Each bending joint of this robot is a fork round a servo. The servo's horn drives one leg; this piece carries the other leg on a ball bearing.

Distances run from the servo's rear face, along the joint's axis.

- Fixed pin on the servo: a shoulder 6.5 mm across up to 1.5 mm, then a 5 mm journal.
- Bearing: 5 × 11 × 5 mm, its inner ring against that shoulder.
- The fork's leg, with a shim, lies flat on the piece at 7 mm. It has four holes for M2.5 screws on a 16 mm circle, and must not touch the bearing.
- The piece turns with the fork and must not rub on the servo.
- Radial load at the elbow, the hardest case: about 90 N. No torque.
- Nine in each robot, 180 a year.

This is a bearing housing with a screw face, and everything on it is round, so it is turned from 6061-T6 bar.

It runs from 0.5 to 7 mm, which leaves half a millimetre to the servo. The bearing's seat is 10.99 mm, a light press on the 11 mm outer ring, and begins at 1.5 mm, level with the pin's shoulder. A lip with a 9 mm bore stops the ring there and passes the 6.5 mm shoulder freely.

The seat is 5.5 mm deep for a 5 mm bearing. The bearing therefore ends 0.5 mm below the face, and the fork bears on the idler alone.

Four M2.5 threads go right through. On their 16 mm circle they leave 1.25 mm of metal to the seat, and an outside of 22 mm leaves 1.75 mm beyond them. That is enough where no torque passes.

The part in CadQuery (millimetres):

```python
"""Idler."""

import cadquery as cq

PRESS = 0.01

HORN_D, HORN_H = 22, 7
BOLTS_D = 16
IDLER_SEAT = 1.5
BOTTOM = 0.5
EDGE = 0.3

outside = HORN_D / 2
bore = 9 / 2
seat = (11 - PRESS) / 2

# The line (radius, z) of the steps, with a lead-in on each edge that stands out.
contour = [
    (outside - EDGE, BOTTOM),
    (outside, BOTTOM + EDGE),
    (outside, HORN_H - EDGE),
    (outside - EDGE, HORN_H),
    (seat + EDGE, HORN_H),
    (seat, HORN_H - EDGE),
    (seat, IDLER_SEAT),
    (bore + EDGE, IDLER_SEAT),
    (bore, IDLER_SEAT - EDGE),
    (bore, BOTTOM + EDGE),
    (bore + EDGE, BOTTOM),
]

idler = (
    cq.Workplane("XZ")
    .polyline(contour)
    .close()
    .revolve(360, (0, 0, 0), (0, 1, 0))
)

# Holes at the thread's size; here they go right through.
bolts = (
    cq.Workplane("XY")
    .polarArray(BOLTS_D / 2, 45, 360, 4)
    .circle(2.5 / 2)
    .extrude(HORN_H)
)

result = idler.cut(bolts)
```
